At a short circuit, a pivoted iron armature inside the coil of a 40 A breaker must swing 6° onto a fixed pole and knock a trip lever free. It turns on a 2 mm pin with 5.3 of room along it; measured from that pin along the coil and towards the pole, the coil's 8 mm bore runs from 4.6 to 15.3, its axis offset 0.25, and the pole's face, 5 high, slants from (9, 3.1) to (12.8, 0.8) and then runs straight to (18.3, 0.8). The trip lever's 2 mm peg waits at (24.1, −1.9) and must be pushed at least 1.2, a case stop takes the far end at −5.9 at rest, and a spring leg returns the armature with about 24.5 N mm, pressing near (1.5, −3.3). The hub end is threaded through the finished coil, the case is warm, and 2,000,000 are needed a year.

Iron must fill the coil's bore, yet the far end only has to strike a peg. The armature therefore has two thicknesses, 5 in most of the coil and 2 at the hook, which keeps the moving end light. Two levels suit pressing from powder, so it is pressed and sintered in steel, then coppered against rust.

The hub is 5.9 × 5. Its diagonal is √(5.9² + 5²) ≈ 7.7, so it passes the 8 mm bore at assembly.

The face towards the pole is the pole's own outline turned back by 6°, so the two meet flat at the end of the stroke. The slant puts the working gap inside the coil.

At 24.1 from the pin, 6° moves the hook 24.1 × 0.105 ≈ 2.5. About 0.8 of that closes the gap to the peg, and 1.7, less the joints' play, is left for the 1.2 needed; this is to be tested.

The hook's back rests on the case stop. A small ledge beside the 2.1 pin hole takes the return spring's leg.

The model, in FreeCAD:

```python
"""Armature. Swings inside the coil until it lies on the pole; its hook strikes the trip lever.

The origin is on the pin's axis, at half the thickness. x runs towards the pole and y along the coil,
so each pair here is the brief's pair the other way round.
"""

import math

import FreeCAD as App
import Part
from FreeCAD import Vector

PIN_D = 2
PIN_SEAT = PIN_D + 0.1
ARMATURE_T = 5
STROKE = 6
ARMATURE_HOOK, HOOK_T, LEDGE = (-5.9, -3.7), 2, (-3.3, 1.5)
POLE_FACE = [(3.1, 9), (0.8, 12.8), (0.8, 18.3)]  # tip, knee and end: the working gap slants into the coil


def outline(*points):
    """A face through these corners; a third number is the corner's radius."""
    corners = [Vector(p[0], p[1], 0) for p in points]
    bends = []
    for i, corner in enumerate(corners):
        radius = sum(points[i][2:])
        to_last = (corners[i - 1] - corner).normalize()
        to_next = (corners[(i + 1) % len(corners)] - corner).normalize()
        half = to_last.getAngle(to_next) / 2
        start = corner + to_last * (radius / math.tan(half))
        stop = corner + to_next * (radius / math.tan(half))
        inward = (to_last + to_next).normalize()
        middle = corner + inward * (radius / math.sin(half) - radius)
        bends.append((radius, start, middle, stop))
    edges = []
    for i, (radius, start, middle, stop) in enumerate(bends):
        edges.append(Part.LineSegment(bends[i - 1][3], start).toShape())
        if radius:
            edges.append(Part.Arc(start, middle, stop).toShape())
    return Part.Face(Part.Wire(edges))


def plate(profile, thickness):
    """The profile extruded to this thickness, half to each side."""
    return profile.translated(Vector(0, 0, -thickness / 2)).extrude(Vector(0, 0, thickness))


swing = App.Rotation(Vector(0, 0, 1), STROKE)
tip, knee, end = (tuple(swing.multVec(Vector(x, y, 0)))[:2] for x, y in POLE_FACE)
(back, face), nape = ARMATURE_HOOK, (-2.6, knee[1])

body = plate(
    outline((LEDGE[0], -2.6, 1.5), (2.6, -2.6, 1.5), (2.6, 3, 1), (*tip, 1), knee, nape, (-2, LEDGE[1]), (*LEDGE, 0.4)),
    ARMATURE_T,
)
body = body.cut(Part.makeCylinder(PIN_SEAT / 2, ARMATURE_T + 2, Vector(0, 0, -ARMATURE_T / 2 - 1)))
hook = plate(
    outline(nape, knee, (*end, 1), (face, 20.9, 1), (face, 24.9, 0.5), (back, 24.9, 1), (back, 19.5, 1), (-3, 16.5, 1)),
    HOOK_T,
)

result = body.fuse(hook).removeSplitter()
Part.show(result)
```
